Between an instrument's sinking light band and the fixed polished wall behind it lies an open slot, through which one would look down on the lamps; a rim on the band's upper edge has to cover most of it while travelling 117 mm up and down with the band. Measured from the instrument's middle and the band's top edge, the band's inner face is 506 mm wide with its front at y -315 and 45 mm corners, narrows downwards by 0.6° a side and ends at y 279, while the wall is 472 mm wide with its front at y -298 and 28 mm corners and bears a port frame 1.5 mm proud, and a screen stands 1 mm above the raised band. A hand caught by the rising door can load the rim with 28 N, it is wiped with 70% ethanol, and the yearly need is 800.

The rim is an L-section that follows the band round three sides. Its flat top covers 12.5 of the slot's 17 mm, glue fills 0.5 mm beside the band, and 4 mm is left to the wall and 2.5 to the port frame, so neither is touched. The top lies level with the band's edge, because the screen is only 1 mm above.

An 8 mm high skirt, about 2.5 mm thick, is bonded to the band's inner face. It leans by the same 0.6°, so the glue gap is 0.5 mm a side over the skirt's whole height, and no screw shows through the lit band. Two mouldings of this width may each vary by about ±0.5 mm, which can take up (0.5 + 0.5) / 2 = 0.5 mm a side. With a gap of only 0.05 mm, a rim 0.1 mm too large a side would wedge (0.1 - 0.05) / tan 0.6° = 4.8 mm above the band's edge and hit the screen. The loose skirt doesn't set the rim's height, so a jig holds the top level with the band's edge while a gap-filling glue sets.

The top is 3 mm thick. If a finger 20 mm wide presses on its free edge, the stress at the skirt is 28 N x 10 mm / (20 x 3² / 6 mm³) = 9.3 MPa, well within what PC-ABS bears. Injection moulding gives the curved corners and the step in one piece, and grey coloured plastic needs no paint.

The part in build123d (millimetres):

```python
"""Visor cap. The grey rim inside the visor's upper edge, bonded by its skirt."""

from build123d import *

CUT = Mode.SUBTRACT
WIDTH, DEPTH, HEIGHT = 526, 650, 600
FRONT_R, REAR_R = 55, 35
WALL, DRAFT = 4, 0.6  # the upright skins lean by their draft
VISOR_IN = 6
VISOR_END = 279
MIRROR_IN = 27


def block(xs, ys, zs, mode=Mode.ADD):
    with Locations((sum(xs) / 2, sum(ys) / 2, sum(zs) / 2)):
        Box(*(abs(b - a) for a, b in (xs, ys, zs)), mode=mode)


def drafted(sketch, wide, narrow, angle=DRAFT):
    """The sketch at the height wide, drawn with draft to the height narrow."""
    faces = [Pos(0, 0, wide) * (f if (f.normal_at().Z > 0) == (narrow > wide) else -f) for f in sketch.faces()]
    return [Solid.extrude_taper(f, (0, 0, narrow - wide), angle) for f in faces]


def pad(xs, ys, r=0, rear_r=None):
    with BuildSketch() as s:
        with Locations((sum(xs) / 2, sum(ys) / 2)):
            Rectangle(xs[1] - xs[0], ys[1] - ys[0])
        if r:
            fillet(s.vertices().group_by(Axis.Y)[0], r)
            fillet(s.vertices().group_by(Axis.Y)[-1], rear_r or r)
    return s.sketch


def outline(inset):
    """The body's plan, so far inside its skin."""
    x, y = WIDTH / 2 - inset, DEPTH / 2 - inset
    return pad((-x, x), (-y, y), FRONT_R - inset, max(REAR_R - inset, 5))


def keep(xs=(-WIDTH, WIDTH), ys=(-DEPTH, DEPTH)):
    block(xs, ys, (-HEIGHT, HEIGHT), Mode.INTERSECT)


inset = VISOR_IN + WALL + 0.5  # the glue gap takes up what both mouldings vary
with BuildPart() as p:
    add(drafted(outline(inset), 0, -8))
    add(drafted(outline(inset + 2.5), -8, -3), mode=CUT)
    add(drafted(outline(MIRROR_IN - 4), -3, 0), mode=CUT)
    keep(ys=(-DEPTH, VISOR_END))

result = p.part
```
